Cables and air hoses pass through the hollow gear that rolls a robot's forearm. They must never touch its input shaft, which spins round them at up to 3,750 rpm. Design the lining that keeps them apart.

Depths are from the gear's output face. The output hub has a Ø14 bore, with a recess of Ø23 × 1.5 mm at its face. Behind the hub, from 10 to 43 mm, comes the fast shaft, also bored to Ø14. The forearm is screwed flat against the output face and has a Ø20 opening there, which a 0.5 mm chamfer widens to Ø21 at the face.

The output turns 200° each way, and the lining should turn with it. The bundle is 8.5 mm thick, twists and slides a little, and wants all the room it can get. We build 400 arms a year.

Acetal is kind to sliding cable jackets and turns cleanly to a thin wall. At 400 a year I turn it from bar; a mould for so long and thin a tube would not pay.

The bore is 12.2 mm, so the bundle fills (8.5 / 12.2)² = 49% of it. Along the fast shaft the outside is 13.4 mm. That leaves a 0.6 mm wall and 0.3 mm of air all round.

In the hub a land of 14.08 mm is pressed into the 14 mm bore, so the sleeve turns with the output. I do not trust the press alone: a flange of 22.9 × 1.3 mm lies in the recess, and the forearm's face, open only to 21 mm, traps it by 0.95 mm all round.

The sleeve is 45 mm long and ends 2 mm beyond the shaft, so that the wires leave it clear of the spinning edge. Both mouths are rounded where the bundle bends over them.

CAD program (CadQuery, mm):

```python
"""Roll sleeve. Pressed into the J4 output and trapped by its flange."""

import cadquery as cq

NECK_X = 68.5
NECK_BORE = 20
REDUCER_RACE, REDUCER_BORE = 9, 14
BELT_WIDTH, BELT_STAND = 6, 9
J4_OUT = NECK_X + 2
MOTOR_X = 22

# The belt's middle plane, along the reducer's axis.
middle = J4_OUT - (MOTOR_X + BELT_STAND)
half = BELT_WIDTH / 2 + 0.5

d, land, bore, end = REDUCER_BORE - 0.6, REDUCER_BORE + 0.08, REDUCER_BORE - 1.8, middle + half + 2
flange_d, flange_t = NECK_BORE + 2.9, 1.3
entry_r, end_r = 1, 0.5

sleeve = (
    cq.Workplane("XZ")
    .moveTo(bore / 2 + entry_r, 0)
    .lineTo(flange_d / 2, 0)
    .lineTo(flange_d / 2, flange_t)
    .lineTo(land / 2, flange_t)
    .lineTo(land / 2, REDUCER_RACE - 1)
    .lineTo(d / 2, REDUCER_RACE)
    .lineTo(d / 2, end)
    .lineTo(bore / 2 + end_r, end)
    .tangentArcPoint((bore / 2, end - end_r), relative=False)
    .lineTo(bore / 2, entry_r)
    .tangentArcPoint((bore / 2 + entry_r, 0), relative=False)
    .close()
    .revolve(360, (0, 0, 0), (0, 1, 0))
)

result = sleeve
```
